- This is the lower half of a 150 mm hollow ball for a desk globe; the ball spins on a tilted axle.
- Datum: the equator plane, with the half's own pole 75 mm from it.
- The upper half has a socket 4.8 mm deep, with a radius of 74 mm at its mouth, narrowing by 1 degree. The mouth is rounded by 0.5 mm. The halves may shrink unequally, by up to 0.3 mm in radius, and must still go together. At their nominal sizes they must share one centre. They are cemented.
- A cap with a hub 9.8 mm across, and a 0.8 mm fillet at the hub's root that the hole's edge must clear, is cemented into the pole. Through it the ball's weight, and up to 54 N from a hand, pass to the frame.
- More than 6 g of imbalance would make the ball roll.
- Black, under a printed map; dry rooms; 20,000 a year.

The joint needs room for error and yet a true centre, which a plain close fit cannot give. So the tongue's outside radius is 73.7 mm, 0.3 mm clear of the socket, and eight small ribs bridge that gap. They taper toward the tip for an easy start and reach 74 mm at the root, where they centre the halves while the cement sets.

The tongue is 4 mm long and 1.1 mm thick at its root. With the gap and a 1 mm lip on the other half, that makes the 2.4 mm wall. A 0.5 mm root fillet strengthens it. That is the same as the rounding of the socket's mouth, which therefore just seats even if the socket shrinks by the full 0.3 mm more than the tongue. On a 0.8 mm fillet the mouth would then ride, and the seam would stay about 0.25 mm open.

The material is ABS, which cements well. Moulding from the pole keeps the wall even and the ball balanced, and the drilled 10 mm pole hole removes the gate.

The model, in CadQuery:

```python
"""South shell, drawn upside down: its pole is up and its tongue points down."""

import math
import cadquery as cq

BALL_R = 75
WALL = 2.4
LAP = 4  # tongue and socket at the equator
JOINT_R = BALL_R - 1  # the socket's mouth
LAP_GAP = 0.3  # a side: room for the halves' unequal shrinkage
RIBS, RIB_R, RIB_TIP_R = 8, 0.6, 0.35  # crush ribs on the tongue centre the halves across that gap
DRAFT = 1  # of the mouldings
ROOT_R = 0.5  # as the rounding of the socket's mouth, which so seats even with LAP_GAP used up
POLE_HOLE_D, POLE_SINK_D = 10, 11.8


def lean(height, angle=DRAFT):
    return height * math.tan(math.radians(angle))


inner_r, root_r = BALL_R - WALL, JOINT_R - LAP_GAP
setback = ROOT_R * math.tan(math.radians(90 - DRAFT) / 2)  # from the root to the ends of its fillet
drop = setback * math.cos(math.radians(DRAFT))
diagonal = math.sqrt(0.5)

# Half of the ball, with its equator on z = 0
half = (
    cq.Workplane("XZ")
    .moveTo(inner_r, 0)
    .lineTo(inner_r + lean(LAP), -LAP)  # tongue
    .lineTo(root_r - lean(LAP), -LAP)
    .lineTo(root_r - lean(drop), -drop)
    .tangentArcPoint((root_r + setback, 0), relative=False)
    .lineTo(BALL_R, 0)
    .threePointArc((BALL_R * diagonal, BALL_R * diagonal), (0, BALL_R))
    .lineTo(0, inner_r)
    .threePointArc((inner_r * diagonal, inner_r * diagonal), (inner_r, 0))
    .close()
    .revolve(360, (0, 0, 0), (0, 1, 0))
)

rib = cq.Solid.makeCone(RIB_TIP_R, RIB_R, LAP, pnt=cq.Vector(0, 0, -LAP))  # tapered for a lead-in
ribs = (
    cq.Workplane("XY")
    .polarArray(JOINT_R - RIB_R, 0, 360, RIBS)
    .eachpoint(lambda loc: rib.moved(loc))
)

result = (
    half.union(ribs)
    .copyWorkplane(cq.Workplane("XY", origin=(0, 0, BALL_R)))
    .pushPoints([(0, 0)])
    .cskHole(POLE_HOLE_D, POLE_SINK_D, 90, depth=2 * WALL)
)
```
